Floor plate of a serving robot's base; 1,500 a year. Millimetres from the drive axle's middle: x across, y rearward.
- Four posts, 11 mm spigots: (±186, ±110), 800 N down each.
- Two pivot brackets, 50 wide, at (±142, 100.3): M6 at ±8, ±7.5; 5 mm dowels at x ±19.5, within 0.05.
- Caster bridge: M6 at (±42, −186 ±26).
- Tyres, 173 x 50, at x ±195. Casters sweep R60 at (±142, ±186); the rear ones also swing 6 forward.
- Buffers, M6: (±142, −7.5).
- Battery stop, M5: (±67, 70).
- M4: driver (±70, −86 ±28); contactor (20, 10 ±29); charge socket (±10, −235); skirt (±45, −250), (±218, −135); skirt lugs (±82 ±6.5, 243).
- Screwdriver ways: (±206, ±112), (±60, 236).
- Room 471 x 524; wet floor below.

Most of the base meets here, so one flat plate sets nearly all its positions in one laser program. I take 6 mm S235. The posts bend the webs between tyre notches and caster openings. The front webs are 43 mm wide, and the post stands 24 mm out from them: 800 N x 24 mm on 43 x 6 mm gives 74 MPa. The rear webs are 6 mm narrower and lose 5 mm more to a dowel hole: 32 mm is left, and the same load gives 100 MPa. The pivot brackets lie over them but do not stiffen them there, since the plate hangs from bracket screws that sit further inboard. S235 yields at 235 MPa, so both pairs hold. Six millimetres also holds the M4, M5 and M6 threads directly, so small parts need no nuts underneath.

The tyre notches run out through the edge and leave 8 mm beside the tyre. The caster openings are 124 mm across, 2 mm clear of the sweep; the rear ones are 6 mm longer for the swing. The dowel holes are drilled and reamed through hardened jig bushes, since laser-cut holes would not place the pivots within 0.05 mm, and a reamer alone follows the hole it is given. The outline and larger openings are chamfered 0.4 mm for the hands that reach in, and the plate is powder coated against wet floors.

CAD program (CadQuery, mm):

```python
"""Bottom plate."""

import math
import cadquery as cq

CLEAR = {2.9: 3.2, 3: 3.4, 3.5: 3.9, 4: 4.5, 5: 5.5, 6: 6.6, 8: 9}
BASE = (245, 2000, (272, 102), (272, 108), 1500)
TAIL_SCREW_X = 82
TAIL_LUG_Y = 262
TAIL_LUG_SCREW = (6.5, 19)
RIM_SCREWS = [(206, 112), (182, 209)]  # each quarter
REAR_RIM_SCREW = (60, 236)
SKIRT_SCREWS = [(45, -250), (218, -135)]
PLATE_Z = 28
PLATE_T = 6
PLATE_TOP = PLATE_Z + PLATE_T
EDGE_BREAK = 0.4
FINGER_WAY = 11.5
BASE_POST = (186, 110)
SPIGOT_HOLE = 11.2
DRIVER_HOLE = 12
TRACK = 390
TYRE_D = 173
TYRE_W = 50
AXLE_Z = TYRE_D / 2
ARM_X = 142
ARM_H = 25
ARM_AXLE = 112
AXLE_UP = 9
PIVOT_Y = ARM_AXLE
PIVOT_Z = AXLE_Z - AXLE_UP
DROOP = -7
CLEVIS_SCREW = (8, 7.5)
CLEVIS_UP, CLEVIS_LEAN = PIVOT_Z - PLATE_TOP, 15  # it leans back, so that its foot clears the caster
CLEVIS_Y = PIVOT_Y - CLEVIS_UP * math.tan(math.radians(CLEVIS_LEAN))
DOWEL_D = 5
DOWEL_X = 19.5
BUFFER_D, BUFFER_H = 20, 15
BUFFER_Y = PIVOT_Y + (PIVOT_Z - ARM_H / 2 / math.cos(math.radians(DROOP)) - PLATE_TOP - BUFFER_H) / math.tan(math.radians(DROOP)) + BUFFER_D / 2
CASTER = (ARM_X, 186)
CASTER_HOLE = 124
CASTER_SWING = 6
BRIDGE_SCREW = (42, 26)
BATTERY = (108, 140, 144)
BATTERY_Y = 162
BATTERY_FRONT = BATTERY_Y - BATTERY[1] / 2
BOX_SCREW = 67
BOX_FOOT = 22
DRIVER_Y = -86
DRIVER_SCREW = (70, 28)
CONTACTOR = (20, 10)
RELAY_SCREW = 29
SOCKET_FOOT = (10, -235)


def both(points):
    """Each point and its mirror image across the middle plane."""
    return [(side * p[0], *p[1:]) for p in points for side in (1, -1)]


def quarters(points):
    return [(x, end * y) for end in (-1, 1) for x, y in both(points)]


def outline(plan, inset=0):
    """A plan of bowed sides and round corners, moved in by inset."""
    half, side_r, front, rear, end_r = plan
    ends = []
    for way, (reach, r) in ((-1, front), (1, rear)):
        cy = reach - r
        for _ in range(12):
            cx = half - side_r + math.sqrt((side_r - r) ** 2 - cy**2)
            cy = reach - end_r + math.sqrt((end_r - r) ** 2 - cx**2)
        first, last = math.asin(cy / (side_r - r)), math.acos(cx / (end_r - r))
        ends.append([(cx + (r - inset) * math.cos(a), way * (cy + (r - inset) * math.sin(a))) for a in (first, (first + last) / 2, last)])
    right = [*ends[0][::-1], (half - inset, 0), *ends[1]]
    ring = [*right, (0, rear[0] - inset), *((-x, y) for x, y in right[::-1]), (0, inset - front[0]), right[0]]
    wire = cq.Workplane("XY").moveTo(*ring[0])
    for k in range(1, 16, 2):
        wire = wire.threePointArc(ring[k], ring[k + 1])
    return wire.close()


def around(centres, corner):
    """The four corners of a hole pattern about each centre."""
    return [(x + a, y + b) for x, y in centres for a, b in dict.fromkeys(quarters([corner]))]


BRIDGE_SCREWS = around([(0, -CASTER[1])], BRIDGE_SCREW)
CONTACTOR_SCREWS = around([CONTACTOR], (0, RELAY_SCREW))
BOX_SCREWS = both([(BOX_SCREW, BATTERY_FRONT - BOX_FOOT)])
TAIL_LUG_SCREWS = around(both([(TAIL_SCREW_X, TAIL_LUG_Y - TAIL_LUG_SCREW[1])]), (TAIL_LUG_SCREW[0], 0))
DOWELS = around(both([(ARM_X, CLEVIS_Y)]), (DOWEL_X, 0))
CLEVIS_SCREWS = around(both([(ARM_X, CLEVIS_Y)]), CLEVIS_SCREW)


def handled_edges(plate, way):
    """The outline and the openings that are wider than way, on both faces."""
    return plate.faces("|Z").wires().filter(lambda wire: wire.Length() > math.pi * way).edges()


holes = [(CASTER_HOLE, both([(CASTER[0], -CASTER[1])])), (SPIGOT_HOLE, quarters([BASE_POST])), (CLEAR[6], CLEVIS_SCREWS + BRIDGE_SCREWS), (DOWEL_D, DOWELS),
         (DRIVER_HOLE, quarters(RIM_SCREWS[:1]) + both([REAR_RIM_SCREW])), (6, both([(ARM_X, BUFFER_Y)])), (5, BOX_SCREWS),
         (4, both([*SKIRT_SCREWS, SOCKET_FOOT]) + around([(0, DRIVER_Y)], DRIVER_SCREW) + CONTACTOR_SCREWS + TAIL_LUG_SCREWS)]
wheel_ways = (
    cq.Workplane("XY")
    .pushPoints(both([(TRACK / 2 + 20, 0)]))
    .rect(TYRE_W + 56, 168)
    .extrude(PLATE_T)
    .edges("|Z")
    .fillet(8)
)
plate = (
    outline(BASE, 10.5)
    .extrude(PLATE_T)
    .cut(wheel_ways)
    .pushPoints(both([(CASTER[0], CASTER[1] - CASTER_SWING / 2)]))  # the rear casters swing forward as they drop
    .slot2D(CASTER_SWING + CASTER_HOLE, CASTER_HOLE, 90)
    .cutBlind(PLATE_T)
)
for d, places in holes:
    plate = plate.pushPoints(places).circle(d / 2).cutBlind(PLATE_T)

result = handled_edges(plate, FINGER_WAY).chamfer(EDGE_BREAK)
```
